Under a patrol robot's front axle, two chain drives need shelter from stones, spray and fingers. Lengths run back from the axle's centre, widths from the robot's middle, heights from the ground.

- Two rails, 25 mm square, lie with outer faces at 150 and undersides at 215. M5 threads in them, with heads standing 1 mm proud, lie at 82 and 132, height 227.5.
- Axle brackets and gear cases fill the space from 65 ahead to 65 behind, down to 104.
- The tyres' inner faces are at 163.
- A bumper carrier's cheeks start at 151 and reach back to 42 ahead of the axle.
- The next belly cover begins at 162.
- A battery tray 93 high must slide out underneath.
- The bay's floor above is at 240.
- Water must run out.
- It must come off from below for chain service.
- 150 a year.

Only 11 mm lie between the battery tray's top and the brackets, so the floor has to be thin and flat. A 1.5 mm aluminium sheet at 101 leaves 8 mm below it and 1.5 above. One laser-cut blank with a single bend needs no tooling, and powder coat protects it from the spray.

Two angles hang the guard on the rails by four M5 screws. They begin 69 behind the axle, 4 clear of the brackets, and end at 160. The screws go in from the side, behind the front tyres, whose inner faces stand only 10.5 mm from the angles. Side walls in one piece with the floor would therefore come off only after the front wheels, which misses the need to take the guard off from below. So the angles are pieces of their own that stay on the rails, with flanges 20 wide turned in over the floor; four more M5 screws, put in from below, hold the floor to clinch nuts in these flanges. The angles are asked of the frame's designer: 1.5 mm aluminium sheet, 91 long, from the floor's top up to 238, with inner faces at 151 and the clinch nuts at 141, 82 and 132 behind the axle. The heads of the screws from below, 2.75 high, leave 5 mm of the 8 above the battery tray. With these four screws out, the guard drops straight down while the wheels stay on. The robot must be raised for that, as the guard is 137 high with its end wall. The floor is 299 wide all along, which passes inside the bumper carrier's cheeks. It turns up 70 ahead of the axle into an end wall. That wall is notched round the rails with 2 mm to spare and reaches up between them to 238, so that little spray passes over it. Two 8 mm holes, under the chains, drain the floor.

CAD program (build123d, mm):

```python
"""Front guard. The robot faces -y; the front axle's centre lies at y = -268, and z = 0 is the ground."""

import math
from build123d import *

SIDES = (1, -1)  # left, right
UP = (Align.CENTER, Align.CENTER, Align.MIN)
CLEAR = {3: 3.4, 4: 4.5, 5: 5.5, 6: 6.6, 8: 9}  # clearance holes, ISO 273
TOOTH_T = 7.2
SPROCKET_X = 94
TUBE = 25
RAIL_X = 125
RAIL_Z = 215
BEND_R = {1.5: 1.5, 2: 2, 4: 4, 6: 8}  # inside radius for each thickness
TRAY_T = 1.5
FRONT_GUARD = (101, (-199, -108), (-108, -338))  # floor, the angles' ends, and the floor's open and closed ends
GUARD_BOLT_Y = (-186, -136, 254, 294)
RAMP_SLOPE = 60
RIVET_NUTS = {5: (7, 10, 1, 12, 5.5), 8: (11, 16, 1.5, 16.5, 8)}  # hole, head and its height, body, thread
GUARD_SCREW_X = 141  # the screws that hold the floor from below to the angles on the rails
FRAME_TOP, RAIL_MID, RAIL_OUT = RAIL_Z + TUBE, RAIL_X + TUBE / 2, RAIL_X + TUBE
BELLY_X = RAIL_OUT + RIVET_NUTS[5][2]
CHAIN_X = SPROCKET_X + TOOTH_T / 2


def tan(degrees):
    return math.tan(math.radians(degrees))


def rod(d, start, way, length):
    return Solid.make_cylinder(d / 2, length, Plane(tuple(start), z_dir=tuple(way)))


def folded(points, t, plane):
    """The section of a bent sheet whose middle runs through points."""
    points, r = [Vector(p) for p in points], BEND_R[t] + t / 2
    runs = [(b - a).normalized() for a, b in zip(points, points[1:])]
    across = lambda run, side: Vector(-run.Y, run.X) * side * t / 2
    with BuildSketch(plane) as section:
        with BuildLine():
            for side in SIDES:
                here = points[0] + across(runs[0], side)
                for corner, before, after in zip(points[1:], runs, runs[1:]):
                    setback = (after - before).length / (after + before).length * r
                    start, end = corner - before * setback + across(before, side), corner + after * setback + across(after, side)
                    Line(here, start)
                    TangentArc(start, here := end, tangent=before)
                Line(here, points[-1] + across(runs[-1], side))
            for end, run in ((points[0], runs[0]), (points[-1], runs[-1])):
                Line(*[end + across(run, side) for side in SIDES])
        make_face()
    return section.sketch


def pierce(places, d, way=(0, 0, 1)):
    """The punches for holes through one wall of a sheet."""
    return [rod(d, Vector(place) - Vector(way) * 3, way, 6) for place in places]


def chain_guard(floor, walls, ends, bolts, ramp=0):
    """Its floor runs on under an axle's sprockets and is bent up beyond them, square or by way of a ramp."""
    z, heel, rise = floor + TRAY_T / 2, walls[1] - ramp, ramp * tan(RAMP_SLOPE)
    bends = [(ends[1] - ramp, z), (ends[1], z + rise)] if ramp else [(ends[1], z)]
    with BuildPart() as guard:
        extrude(folded([(ends[0], z), *bends, (ends[1], FRAME_TOP - 2)], TRAY_T, Plane.YZ), BELLY_X - BEND_R[TRAY_T], both=True)
        with Locations(*[(side * RAIL_MID, ends[1], RAIL_Z - 2) for side in SIDES]):  # the end wall reaches up between the rails
            Box(TUBE + 4, 2 * TRAY_T, TUBE + 4, align=UP, mode=Mode.SUBTRACT)
        add(pierce([(side * GUARD_SCREW_X, y, z) for side in SIDES for y in bolts], CLEAR[5]), mode=Mode.SUBTRACT)
        add(pierce([(side * CHAIN_X, (walls[0] + heel) / 2, z) for side in SIDES], 8), mode=Mode.SUBTRACT)  # drains
    return guard.part


result = chain_guard(*FRONT_GUARD, GUARD_BOLT_Y[:2])
```
